Closes two parallel pump heads and leads their gas in and out. Datum: the crankcase's top face, mid-length, on the centreline; −y is the front.

- Crankcase top: 80 × 132 mm, with M5 threads 13 mm deep at x = ±28.3, y = 0 and ±61.
- Heads at y = −27.15 and 34.65. Inlet flaps seat on this cover at x = −12, 4 mm in front of each head's centre. Outlet flaps lie at x = 12 on the centre and need 0.5 mm of room above the face, 12 mm across.
- Front ports: G1/8, inlet at x = −12 and outlet at x = 12, both 10.5 mm up, each with a 17 mm flat for its seal.
- Two side panels, 2 mm thick, have their top edges 3.5 mm below the datum and need holding in.
- Handle brackets: M5 screws into square nuts 8.5 mm up, at each side face, 42 mm from the centre. Pull 200 N.
- The heads must shed heat, up to 60 °C.

Fins, nut slots and panel lips all run lengthwise, so one extruded section in 6063-T6 gives them without machining. Sawing, milling the sealing face and drilling finish the part.

Two 8.8 mm galleries, 103.5 mm deep from the front, pass over both heads, and 4 mm holes lead up into them. Each outlet hole stands 4 mm beside its flap's centre, so the open flap can't close it. The cover is 142 mm long, 5 mm over the crankcase at each end.

Seven fins rise to at most 22 mm from an 18 mm body. The groove over each port is filled to 19 mm, because the seal needs metal all round its 17 mm flat. Lips 6 mm deep hang outside the crankcase and trap the side panels' edges.

T-slots with a 5.6 mm mouth hold the square nuts and keep them from turning. The screw heads sit on 8.5 mm of metal, in a lower channel on each side.

CAD program (CadQuery, mm):

```python
"""Upper cover."""

from math import radians, tan
import cadquery as cq

CLEAR = {4: 4.5, 5: 5.5, 6: 6.6}
G_D = 9.73
G_CORE = 8.8
G_DEPTH = 9
HEAD_Y = 30.9  # middle of each crank
VALVE_T = 0.8
POCKET_H = 1.55
LIFT = 1.25
FLAP_ROOM = 12
PORT_D = 4
PORT_OFF = 4
ROD_BEARING = (20, 23.8, 32, 7)
SPACER_T = 0.5
STAGGER = (ROD_BEARING[3] + SPACER_T) / 2  # upper and lower heads are staggered, so that each stands in line with its rod's bearing
COVER_X, COVER_Y, LIP_X, LIP_H = 42, 71, 40.2, 6
SLOT_Z, SLOT_W, SLOT_MOUTH, SLOT_FLOOR, SLOT_ROOF = 8.5, 8.4, 5.6, 35, 39.5  # takes DIN 557 M5 square nuts
COVER_FINS, COVER_BODY = [(0, 22), (7.5, 22), (15, 21.5), (22.5, 20)], 18
BOLT_X = 28.3
BOLT_Y = 61
BOLT_SEAT = 8.5
PORT_X, PORT_Z, PORT_DEPTH, PORT_FACE = 12, 10.5, 9, 17  # PORT_FACE: the flat for a G1/8 seal, ISO 1179-1
HEAD_PORTS = [(-PORT_X, 0), (PORT_X, 0)]
LONG = 103.5
UPPER = [(-PORT_X, -1, LONG), (PORT_X, -1, LONG)], [(STAGGER - HEAD_Y, -PORT_X, -1), (STAGGER + HEAD_Y, -PORT_X, -1)]


def section():
    """The (x, z) workplane at the end of the cover."""
    return cq.Workplane("XZ", origin=(0, COVER_Y, 0))


def outline(points):
    """An (x, z) polygon, extruded over the cover's length; a third number rounds that corner."""
    bar = section().polyline([p[:2] for p in points]).close().extrude(2 * COVER_Y)
    for p in points:
        if len(p) > 2:
            bar = bar.edges(cq.selectors.NearestToPointSelector((p[0], 0, p[1]))).fillet(p[2])
    return bar


def drilled(d, depth, thread=0, thread_depth=0):
    """The room of a blind hole below z = 0, with its 140 degree point and its thread."""
    room = (
        cq.Workplane("XZ")
        .polyline([(0, 0), (d / 2, 0), (d / 2, -depth), (0, -depth - d / 2 * tan(radians(20)))])
        .close()
        .revolve(360, (0, 0, 0), (0, 1, 0))
    )
    if thread:
        room = room.union(cq.Workplane("XY").circle(thread / 2).extrude(-thread_depth))
    return room.val()


def cover_profile():
    half = outline([(0, 0), (LIP_X, 0), (LIP_X, -LIP_H, 0.5), (COVER_X, -LIP_H, 0.5), (COVER_X, 14.5, 0.5), (SLOT_FLOOR, 14.5, 0.5),
                    (34.6, 17, 0.6), (33, 17, 0.6), (33, BOLT_SEAT, 0.4), (23.5, BOLT_SEAT, 0.4), (23.5, COVER_BODY), (0, COVER_BODY)])
    # the groove over each port is shallower, so that its seal lies on metal all round
    left, right, top = COVER_FINS[1][0], COVER_FINS[2][0], PORT_Z + PORT_FACE / 2
    half = half.union(outline([(left, 0), (right, 0), (right, top), (left, top)]))
    slot = (
        cq.Workplane("XY", origin=((SLOT_FLOOR + SLOT_ROOF) / 2, 0, SLOT_Z))
        .box(SLOT_ROOF - SLOT_FLOOR, 2 * COVER_Y, SLOT_W)
        .edges("|Y")
        .fillet(0.2)
    )
    mouth = cq.Workplane("XY", origin=(COVER_X, 0, SLOT_Z)).box(8, 2 * COVER_Y, SLOT_MOUTH)
    # side grooves
    grooves = section().pushPoints([(COVER_X + 0.4, 1.5), (COVER_X + 0.8, -3.5)]).circle(1.2).extrude(2 * COVER_Y)
    body = half.cut(slot).cut(mouth).cut(grooves).mirror("YZ", union=True)
    for fin_x, top in COVER_FINS:
        for x in sorted({-fin_x, fin_x}):
            body = body.union(outline([(x - 1, COVER_BODY), (x + 1, COVER_BODY), (x + 0.7, top, 0.6), (x - 0.7, top, 0.6)]))
    return body


def housing_cover(galleries, heads):
    bolts = cq.Workplane("XY").rarray(2 * BOLT_X, BOLT_Y, 2, 3).circle(CLEAR[5] / 2).extrude(COVER_BODY)
    cover = cover_profile().cut(bolts)
    for x, end, depth in galleries:
        place = cq.Location(cq.Vector(x, end * COVER_Y, PORT_Z), cq.Vector(1, 0, 0), -90 * end)
        cover = cover.cut(cq.Workplane(obj=drilled(G_CORE, depth, G_D, G_DEPTH).moved(place)))
    for y, inlet, end in heads:
        for x, _ in HEAD_PORTS:
            place = cq.Location(cq.Vector(x, y + end * PORT_OFF, 0), cq.Vector(0, 1, 0), 180)
            cover = cover.cut(cq.Workplane(obj=drilled(PORT_D, PORT_DEPTH).moved(place)))
        # room for the outlet flap
        cover = cover.cut(
            cq.Workplane("XY", origin=(-inlet, y, 0)).circle(FLAP_ROOM / 2).extrude(VALVE_T + LIFT - POCKET_H)
        )
    return cover


result = housing_cover(*UPPER)
```
